Datum: the crank's axis and the output face of its reducer.

- Job: turn a robot's forearm by pulling on a long link.
- Reducer output: 210 mm across, with ten M16 screws on a 160 circle.
- Link eye: 70 wide, 52 in radius, its axis parallel to the crank's and 380 mm away. Its middle plane lies 24 mm beyond the output face.
- The eye's pivot sits in two 50 mm press fits that reach to 62 mm from the eye's middle plane.
- Room: another arm turns past 56 mm beyond the output face, out to a radius of 172 mm.
- Drive peak: 9,300 N m, up to 44 kN in the link. An overrun can bring 200 kN once; the crank is then inspected.
- Stops: two polyurethane buffers, 100 mm across, end its swing, one on each flank, in the eye's middle plane. They, not the reducer's screws, take the overrun, with up to 155 kN each.
- It weighs too much to fit by hand.
- 400 a year.

Ductile iron suits a part that is a flat disc at one end and a fork at the other, and it bends before it breaks. It is sand-cast, with a core in the fork.

With its machined boss the hub is 56 mm thick, which leaves 5 mm to the passing arm. It takes the reducer's output in a seat 5 mm deep; at peak torque each M16 screw carries 9,300 / 0.08 / 10 = 11.6 kN. Towards the link the body widens into a fork with a 78 mm gap, 4 mm clear of the eye on each side.

Seat and pivot bore are cut from one side in one set-up, so that their axes stay parallel.

A 48 mm window takes the hoist's sling. The section there sees about 70 MPa in work. An overrun can bring it near the iron's yield, hence the inspection. The hub has a cast 104 mm opening.

The part in build123d (millimetres):

```python
"""Crank. The origin lies on its axis, in the middle plane of the link's eye, which is toward +x. The reducer's output face is at z = -24, and the passing arm is toward +z."""

import math
from bisect import bisect
from itertools import accumulate
from typing import NamedTuple
from build123d import *

PITCH = {3: 0.5, 4: 0.7, 5: 0.8, 6: 1, 8: 1.25, 10: 1.5, 12: 1.75, 16: 2, 20: 2.5}
LEAD_IN = 1


class Holes(NamedTuple):
    """Like holes. Each place is a mouth, with z out of the metal."""
    places: list
    d: float
    depth: float
    kind: str = "drill"  # drill, tap or ream
    blind: bool = False
    sink: tuple = ()  # counterbore: diameter, depth


class Seat(NamedTuple):
    """A stepped bore: (diameter, depth from the mouth), widest first."""
    place: Location
    steps: tuple


class Reducer(NamedTuple):
    """Diameters and bolt rings (circle, count, thread) of a cycloidal reducer."""
    output: float
    body: float
    flange: float
    pilot: float
    length: float
    case_bolts: tuple
    output_bolts: tuple


def ring(place, circle, count, start=0):
    return [place * Rot(0, 0, start + 360 * k / count) * Pos(circle / 2, 0, 0) for k in range(count)]


def bolt_ring(place, bolts):
    return ring(place, bolts[0], bolts[1], 180 / bolts[1])


def tapped(places, m, depth, blind=True):
    return Holes(places, m, depth, "tap", blind)


FLIP = Rot(180, 0, 0)
CRANK_LENGTH = 380
LINK_PLANE = -90
J3_REDUCER = Reducer(210, 250, 310, 230, 150, (282, 12, 12), (160, 10, 16))
LINK_SEAL = (50, 72, 8)
J3_FACE = -114
CRANK_HUB = 140
CRANK_BOSS = 29
CRANK_OPENING = 104
EYE = 52
CLEVIS_GAP = 78
CLEVIS_ROOT = 292
CLEVIS_HALF = 62
CLEVIS_BOSS = 76
CRANK_ROWS = [(-CRANK_HUB, -140, 140, -27, 27, 8), (70, -136, 118, -27, 27, 8), (175, -108, 18, -27, 27, 6), (232, -86, 16, -28, 28, 6), (272, -72, 27, -45, 45, 6), (312, -61, 40, -59, 59, 7),
              (CRANK_LENGTH + EYE, -52, 52, -59, 59, 8)]
CRANK_WINDOW = (48, 242, -35)  # diameter and place; the hoist's sling goes through it
CRANK_SEATS = dict(hub=Seat(Pos(0, 0, -CRANK_BOSS) * FLIP, ((J3_REDUCER.output, CRANK_BOSS + J3_FACE - LINK_PLANE),)), pin=Seat(Pos(CRANK_LENGTH, 0, -CLEVIS_HALF) * FLIP, ((LINK_SEAL[0], 2 * CLEVIS_HALF),)))
CRANK_HOLES = tapped(bolt_ring(Pos(0, 0, J3_FACE - LINK_PLANE) * FLIP, J3_REDUCER.output_bolts), 16, 32)


def section(x, y0, y1, z0, z1, n, mid, slope):
    """The outline across x: an ellipse at n = 2, nearly square at 8. Both halves lean in from mid by the draft."""
    y, half, edges = (y0 + y1) / 2, (y1 - y0) / 2, []
    turns = [k * math.pi / 400 for k in range(401)]
    rise = [math.sin(t) ** (2 / n) if 0 < k < 400 else 0 for k, t in enumerate(turns)]
    for high in (z1 - mid, z0 - mid):
        lean = min(slope * abs(high), 0.6 * half)
        fine = [Vector(x, y + (half - lean * r) * math.copysign(abs(math.cos(t)) ** (2 / n), math.cos(t)), mid + high * r) for t, r in zip(turns, rise)]
        run = [0, *accumulate((b - a).length for a, b in zip(fine, fine[1:]))]
        marks = [(bisect(run, s := run[-1] * k / 16) - 1, s) for k in range(1, 16)]
        points = [fine[0], *(fine[i] + (fine[i + 1] - fine[i]) * ((s - run[i]) / (run[i + 1] - run[i])) for i, s in marks), fine[-1]]
        ways = [Vector(0, -lean, way * high).normalized() * (run[-1] / 16) for way in (1, -1)]
        edges.append(Edge.make_spline(points, ways, parameters=list(range(17)), scale=False))
    return Wire(edges)


def barrel(row, radius):
    """Rows that close an end round an axis along z."""
    x, y0, y1, z0, z1, n, mid = row
    y, rows = (y0 + y1) / 2, []
    for f in (0.12, 0.2, 0.3, 0.4, 0.5, 0.6, 0.7, 0.8, 0.87, 0.93, 0.97, 0.99, 1):
        tall = 1 - 0.5 * (1 - f) ** 4
        rows.append((x + radius * (1 - math.sqrt(1 - f * f)), y + (y0 - y) * f, y + (y1 - y) * f, mid + (z0 - mid) * tall, mid + (z1 - mid) * tall, n, mid))
    return rows


def even(rows):
    """Rows at even steps, on curves that pass through the given ones without overshoot."""
    steps = [math.hypot(b[0] - a[0], max(abs(v - u) for u, v in zip(a[1:5], b[1:5]))) for a, b in zip(rows, rows[1:])]
    rates = [[(v - u) / h for u, v in zip(a, b)] for a, b, h in zip(rows, rows[1:], steps)]
    slopes = [rates[0], *([2 * p * q / (p + q) if p * q > 0 else 0 for p, q in zip(a, b)] for a, b in zip(rates, rates[1:])), rates[-1]]
    out, count = [], min(max(round(sum(steps) / 22), 10), 48)
    for i in range(count):
        s, k = i * sum(steps) / (count - 1), 0
        while k < len(steps) - 1 and s > steps[k]:
            s, k = s - steps[k], k + 1
        t, h = s / steps[k], steps[k]
        out.append([(1 + 2 * t) * (1 - t) ** 2 * a + t * (1 - t) ** 2 * h * p + t * t * (3 - 2 * t) * b + t * t * (t - 1) * h * q
                    for a, b, p, q in zip(rows[k], rows[k + 1], slopes[k], slopes[k + 1])])
    return out


def sculpted(rows, wall=0, start=0, end=0, plane=Plane.XY, draft=1.5):
    """A casting's smooth body through rows (x, y0, y1, z0, z1, n, mid), with barrel ends of these radii; with wall, the room inside it."""
    rows = [(*r, 0)[:7] for r in rows]
    around = lambda table, k: (table[max(k - 1, 0)], table[min(k + 1, len(table) - 1)])
    slant = lambda a, b, i: math.hypot(1, (b[i] - a[i]) / (b[0] - a[0]))
    rows = [(r[0], *(r[i] + wall * slant(*around(rows, k), i) * (1 if i % 2 else -1) for i in range(1, 5)), *r[5:]) for k, r in enumerate(rows)]
    rows = even((barrel(rows[0], start) if start else rows[:1]) + rows[1:-1] + (barrel(rows[-1], -end)[::-1] if end else rows[-1:]))
    steep = [min(max(slant(*around(rows, k), 1), slant(*around(rows, k), 2)), 4) for k in range(len(rows))]
    return Solid.make_loft([plane * section(*r, math.tan(math.radians(draft)) * s) for r, s in zip(rows, steep)])


def spun(points, blend=0):
    """A solid of revolution about z from (radius, z) points; blend rounds the gentle kinks of its outline."""
    with BuildPart(mode=Mode.PRIVATE) as solid:
        with BuildSketch(Plane.XZ) as outline:
            Polygon(*points, align=None)
            if blend:
                turn = lambda a, b, c: (Vector(b) - Vector(a)).get_angle(Vector(c) - Vector(b))
                kinks = [Vector(b) for a, b, c in zip(points, points[1:], points[2:]) if 1 < turn(a, b, c) < 60]
                fillet([v for v in outline.vertices() if any((Vector(v) - k).length < 0.01 for k in kinks)], blend)
        revolve(axis=Axis.Z)
    return solid.part


def boss(place, d, depth, stock=0):
    """A drafted boss whose face lies at place."""
    return place * Solid.make_cone(d / 2 + 0.05 * depth, d / 2 - 0.05 * stock, depth + stock, Plane.XY.offset(-depth))


def waist(d, half, place=Pos()):
    """A cast hole along z, drafted both ways from its middle."""
    return place * spun([(0, -half), (d / 2 + 0.06 * half, -half), (d / 2, 0), (d / 2 + 0.06 * half, half), (0, half)])


def fork_gap(root, gap, radius, z=0):
    """The slot between two ears, open toward +x."""
    with BuildPart(mode=Mode.PRIVATE) as slot:
        with BuildSketch(Plane.XZ), Locations((root + 200, z)):
            RectangleRounded(400, gap, radius)
        extrude(amount=220, both=True)
    return slot.part


def drilled_depth(holes):
    """How deep the drill's full diameter goes."""
    return holes.depth + holes.blind * {"drill": 0, "ream": 2, "tap": 2.5 * PITCH.get(holes.d, 0)}[holes.kind]


def each(table):
    return list(table.values()) if isinstance(table, dict) else table if isinstance(table, list) else [table]


def drill(*tables):
    """Cuts holes into the piece being built. Threads stand at their major diameter."""
    cutters = []
    for holes in (h for table in tables for h in each(table)):
        r = holes.d / 2
        points = [(0, 1), (holes.sink[0] / 2, 1), (holes.sink[0] / 2, -holes.sink[1]), (r, -holes.sink[1])] if holes.sink else [(0, 0.2), (r, 0.2)]
        if holes.blind:
            core, floor = (r - PITCH[holes.d] / 2 if holes.kind == "tap" else r - 0.04), drilled_depth(holes)
            points += [(r, -holes.depth), (core, -holes.depth), (core, -floor), (0, -floor - 0.6 * core)]
        else:
            points += [(r, -holes.depth - 0.2), (0, -holes.depth - 0.2)]
        cutter = spun(points)
        cutters += [place * cutter for place in holes.places]
    add(cutters, mode=Mode.SUBTRACT)


def bore(*tables):
    """Cuts seats, each with a lead-in, into the piece being built."""
    for seat in (s for table in tables for s in each(table)):
        mouth = seat.steps[0][0] / 2 + LEAD_IN
        points, z = [(0, 0.5), (mouth + 0.5, 0.5)], -LEAD_IN
        for d, depth in seat.steps:
            points += [(d / 2, z), (d / 2, -depth)]
            z = -depth
        add(seat.place * spun(points + [(0, z)]), mode=Mode.SUBTRACT)


def clevis_bosses(z, stock):
    return [boss(Pos(CRANK_LENGTH, 0, z) * side * Pos(0, 0, CLEVIS_HALF), CLEVIS_BOSS, 18, stock) for side in (Pos(), FLIP)]


def crank_outside(stock=0):
    with BuildPart() as crank:
        add(sculpted(CRANK_ROWS, start=CRANK_HUB, end=EYE))
        add([*clevis_bosses(0, stock), boss(CRANK_SEATS["hub"].place, 230, 16, stock)])
        add([waist(CRANK_OPENING, 40), waist(CRANK_WINDOW[0], 70, Pos(*CRANK_WINDOW[1:]))], mode=Mode.SUBTRACT)
    return crank.part


with BuildPart() as crank:
    add(crank_outside())
    add(fork_gap(CLEVIS_ROOT, CLEVIS_GAP, 14), mode=Mode.SUBTRACT)
    bore(CRANK_SEATS)
    drill(CRANK_HOLES)

result = crank.part
```
